- Cushions the wearer's back against a metal corner of an exoskeleton's pelvis frame.
- It lies on the corner's flat front face. From the corner's pivot, that face runs 35 mm inward and 60 mm outward, where a side plate begins. It is 70 mm high, narrowing to 48 mm at the inner end.
- Four M8 socket screws sit sunk in the face, 22 mm to each side of the pivot and 13 mm above and below it. A 6 mm hex key must reach them with the pad in place.
- The corner turns up to 4° each way about the pivot; the screws don't turn with it.
- Skin contact through clothing, indoors.
- 200 a year, for left and right.

A flat piece of fabric-faced foam is enough, since the face under it is flat. I cut it by laser, which needs no die for 200 a year, and glue it on.

It is 10 mm thick. The outline follows the corner, with 10 mm radii at the inner end, and stops 0.5 mm short of the side plate so that it doesn't ride up there.

The four holes are 11 mm. The screws lie 25.6 mm from the pivot, so 4° shifts them 1.8 mm against the pad. A 6 mm key is 6.9 mm across its corners, which leaves 2 mm all round: the key still enters at both ends of the swing. The screw heads are 13 mm wide, so the foam covers their rims by 1 mm all round with the corner straight. Beyond 2.2° one side of each rim is bared, and at 4° the hole reaches 0.8 mm past it. That does no harm, since the heads lie below the metal face, under 10 mm of foam.

The shape is symmetrical about its long axis, and one pad fits both sides.

The model, in CadQuery:

```python
"""Corner pad."""

import cadquery as cq

PAD = 10
PAD_HOLE = 11  # for the hex key; the screw heads lie under the foam, sunk in the corner
SPLAY_IN = 60
SPLAY_CLAMP = (22, 13)
CORNER_HEIGHT = 70
CORNER_BACK = 35
both = lambda *points: [(x, s * y) for x, y in points for s in (1, -1)]
SPLAY_SCREWS = both(SPLAY_CLAMP, (-SPLAY_CLAMP[0], SPLAY_CLAMP[1]))


def hip_corner_outline(end):
    points = [
        (-CORNER_BACK, -24),
        (10, -CORNER_HEIGHT / 2),
        (end, -CORNER_HEIGHT / 2),
        (end, CORNER_HEIGHT / 2),
        (10, CORNER_HEIGHT / 2),
        (-CORNER_BACK, 24),
    ]
    return cq.Sketch().polygon(points + points[:1]).vertices("not >X").fillet(10).reset()


def corner_pad():
    """A key reaches the splay screws through it."""
    return (
        cq.Workplane("XY")
        .placeSketch(hip_corner_outline(SPLAY_IN - 0.5))
        .extrude(PAD)
        .copyWorkplane(cq.Workplane("XY"))
        .pushPoints(SPLAY_SCREWS)
        .circle(PAD_HOLE / 2)
        .cutBlind(PAD)
    )


result = corner_pad()
```
